Between a robot joint's plastic cap and its cast housing there is a slanted joint to seal against dust and splashes. The cap is round about z: radius 46.8 mm at z = 0, narrowing upward by 0.6°, then an R23.5 corner into an R141 dome topped at z = 59. Its wall, 2 mm thick at z = 0 and drafted 1.1° on the inside, ends in a plane that rises 44° and crosses the axis at z = 4.0. The housing's flat land lies parallel, 1.7 mm below, and a locating tongue stands on it, 2.2 mm inside the cap's skin at z = 0 and following the same inner draft. Three small screws far from the rim hold the cap, so the seal must close under light force. The cap comes off for repairs. Yearly need: 600.

Light closing force and a long rim call for something soft, so I use closed-cell EPDM foam rather than solid rubber. It is cut flat from sheet; the joint lies in one plane, so no mould is needed.

The sheet is 2.5 mm thick. In the 1.7 mm gap it is squeezed by 0.8 mm, about a third, which takes up unevenness in both rims.

The outer edge follows the cap's skin where the slanted plane cuts it, which gives an egg shape rather than a circle. The inner edge lies 2.1 mm inside that skin at z = 0, measured on the cap's radius. It follows the draft of the cap's inside, so this grows from 1.7 mm at the rim's low end to 2.4 mm where the cap's corner begins. The foam therefore lies under the whole wall and stays 0.1 mm off the tongue. Glued to the cap, it comes away with it at a repair.

The part in OpenSCAD (millimetres):

```openscad
// Shoulder cap gasket. It lies under the cap's wall, on the milled land outside the tongue.
// Drawn flat: z = 0 faces the land, x points up the slope, and the cap's axis passes through the glued top face at x = 1.6.

$fn = 360;

// Shoulder
d = 94;
crown = 59;  // to the top of the cap
rim = 44;    // slant of the cap's rim

CAP_WALL = 2;
CAP_DRAFT = 0.6;
CORE_DRAFT = 1.1;
GASKET_T = 2.5;    // closed-cell EPDM foam, squeezed by a third
GASKET_GAP = 1.7;
TONGUE_PLAY = 0.2;
TONGUE_INSET = CAP_WALL + TONGUE_PLAY;

// Distance from the cap's axis to its drafted skirt or rounded shoulder,
// along the line z = h + m * radius.
function cap_radius(h, m, wall) =
    let (
        r = d / 2 - 0.2 - wall,
        dome = 1.5 * d,
        draft = wall > 0 ? CORE_DRAFT : CAP_DRAFT,
        lean = tan(draft),
        round_r = 0.25 * d - wall,
        // centre of the shoulder's arc, tangent to skirt and dome
        reach = dome - wall - round_r,
        a = draft + acos((r * cos(draft) - round_r - (crown - dome) * sin(draft)) / reach),
        cx = reach * cos(a),
        cz = crown - dome + reach * sin(a),
        skirt = (r - lean * h) / (1 + lean * m),
        g = h - cz,
        p = cx - m * g,
        q = 1 + m * m
    )
    h + m * skirt <= cz + round_r * sin(draft)
        ? skirt
        : (p + sqrt(p * p - q * (cx * cx + g * g - round_r * round_r))) / q;

// The cap's section at this height over the rim, so far inside its skin, laid flat.
module cap_outline(inset = 0, height = GASKET_GAP) {
    // the slanted split runs out at the top of the port
    h = d / 2 * (1 - tan(rim)) + height / cos(rim);  // on the cap's axis
    polygon([
        for (i = [0 : $fn - 1])
            let (
                t = 360 * i / $fn,
                r = cap_radius(h, cos(t) * tan(rim), inset)
            )
            [r * cos(t) / cos(rim) + height * tan(rim), r * sin(t)]
    ]);
}

module gasket() {
    linear_extrude(GASKET_T)
        difference() {
            cap_outline();
            cap_outline(TONGUE_INSET - TONGUE_PLAY / 2);
        }
}

gasket();
```
